Two 6002 bearings (15 × 32 × 9 mm) carry a spin coater's spindle at 10,000 rpm, and this part holds them in line on a drive plate with a 50 mm bore and four M5 threads at 45° on a 64 mm circle. In heights above the plate's top, the upper bearing lies from 71 to 80 mm and the lower from -4.4 to 4.6 mm, pushed up with 50 N by a 1.6 mm wave washer; each end takes a 48 mm cap with three M3 screws on a 40 mm circle, and purge gas from an M5 elbow at the back must reach the upper cap 20 mm from the axis without entering the bore. An off-centre mask pulls with 225 N at 118 mm, the belt with 230 N at -33 mm; a conical guard leaves a 35 mm radius at 80 mm; 40 a year.

At 10,000 rpm the two bearing seats must share one axis. The bore is therefore 32 H7 straight through and can be finished in one setting; circlips in two grooves take the place of shoulders. The upper bearing is held between its circlip and the cap. The lower one has 0.4 mm to float, so that the wave washer can preload both.

With 75.4 mm between the bearings, mask and belt load the upper one with up to (225 × 118 + 230 × 33) / 75.4 = 453 N.

It is turned from 6061 bar. A 52 mm barrel passes under the conical guard and leaves a 10 mm wall, enough for the caps' M3 threads. A 78 mm flange takes the four M5 screws, and a spigot 6 mm long centres it in the plate.

Purge gas enters a blind M5 port that stops 1.4 mm short of the bore, then rises to the cap through a 2.5 mm hole. The port's 4.2 mm core hole must be finished flat with an end mill: a 118° drill point would run 1.26 mm deeper and leave only 0.14 mm.

The part in build123d (millimetres):

```python
"""Spindle housing. The flange seats on z = 0; the upper bearing is fixed between circlip and cap, the lower floats on the wave washer, under a second circlip."""

import math
from build123d import *

UP = (0, 0, 1)
DOWN = (0, 0, -1)
RIGHT = (1, 0, 0)
FRONT = (0, -1, 0)
BACK = (0, 1, 0)
ORIGIN = (0, 0, 0)
CUT = Mode.SUBTRACT
CLEAR = {3: 3.4, 4: 4.5, 5: 5.5, 6: 6.6}
G_EIGHTH, G_PITCH = 9.73, 0.907  # G1/8 pipe thread
PITCH = {3: 0.5, 4: 0.7, 5: 0.8, 6: 1, 8: 1.25, G_EIGHTH: G_PITCH}
BEARING_D = 32
BEARING_W = 9
WAVE_H = 1.6
BEARING_FLOAT = 0.4
HOUSING_D = 52
HOUSING_H = 80
HOUSING_SPIGOT = 50
SPIGOT_L = 6
HOUSING_CIRCLE = 64
CAP_CIRCLE = 40
LOWER_BEARING_Z = WAVE_H - SPIGOT_L
CIRCLIP_T, CIRCLIP_GROOVE, CIRCLIP_SLOT = 1.2, 33.7, 1.3  # DIN 472, 32
CIRCLIPS = [(0, 0, z) for z in (HOUSING_H - BEARING_W, LOWER_BEARING_Z + BEARING_W + BEARING_FLOAT + CIRCLIP_T)]
PURGE_Z, PURGE_SEAT, PURGE_TAPPED, PURGE_CORE = 58, (14, 1), 5.5, 7.6  # the housing's port is blind
PURGE_PORT = (0, HOUSING_D / 2 - PURGE_SEAT[1], PURGE_Z)
PURGE_WAY = 2.5


def facing(at, way, across=None):
    """A place whose z points along way."""
    return Location(Plane(origin=at, x_dir=across or (BACK if abs(way[0]) > 0.9 else RIGHT), z_dir=way))


def level(points, z, about=(0, 0)):
    return [(about[0] + x, about[1] + y, z) for x, y in points]


def circle(d, count, start=0):
    turns = [math.radians(start + 360 * k / count) for k in range(count)]
    return [(d / 2 * math.cos(a), d / 2 * math.sin(a)) for a in turns]


def boss(d, length, points=(ORIGIN,), way=UP, mode=Mode.ADD):
    with Locations(*[facing(p, way) for p in points]):
        Cylinder(d / 2, length, align=(Align.CENTER, Align.CENTER, Align.MIN), mode=mode)


def drill(d, depth, points=(ORIGIN,), way=UP):
    boss(d, depth, points, way, CUT)


def tap(m, depth, points=(ORIGIN,), way=UP):
    """Blind threads, drilled three pitches deeper."""
    drill(m, depth, points, way)
    drill(round(m - PITCH[m], 1), round(depth + 3 * PITCH[m], 1), points, way)


def turned(*profile, mode=Mode.ADD):
    """A profile of (radius, z) turned about z; a third number makes the way to that point an arc that bulges so far."""
    with BuildSketch(Plane.XZ) as outline:
        with BuildLine():
            for a, b in zip(profile, (*profile[1:], profile[0])):
                SagittaArc(a[:2], b[:2], -b[2]) if len(b) > 2 else Line(a[:2], b)
        make_face()
    revolve(outline.sketch, Axis.Z, mode=mode)


r, seat, spigot, end = HOUSING_D / 2, BEARING_D / 2, HOUSING_SPIGOT / 2 - 0.02, -SPIGOT_L
with BuildPart() as p:
    turned((seat + 0.5, end), (spigot - 0.5, end), (spigot, end + 0.5), (spigot, 0), (38.5, 0), (39, 0.5), (39, 7.5), (38.5, 8), (r, 8), (r, HOUSING_H - 0.5), (r - 0.5, HOUSING_H),
           (seat + 0.5, HOUSING_H), (seat, HOUSING_H - 0.5), (seat, end + 0.5))  # bore 32 H7
    drill(CIRCLIP_GROOVE, CIRCLIP_SLOT, CIRCLIPS, DOWN)
    drill(CLEAR[5], 8, level(circle(HOUSING_CIRCLE, 4, 45), 0))
    tap(3, 8, level(circle(CAP_CIRCLE, 3), HOUSING_H), DOWN)
    tap(3, 8, level(circle(CAP_CIRCLE, 3), end))
    drill(*PURGE_SEAT, [PURGE_PORT], BACK)
    for d, depth in ((5, PURGE_TAPPED), (5 - PITCH[5], PURGE_CORE)):  # M5
        drill(d, depth, [PURGE_PORT], FRONT)
    drill(PURGE_WAY, HOUSING_H - PURGE_Z, [(0, CAP_CIRCLE / 2, PURGE_Z)])

result = p.part
```
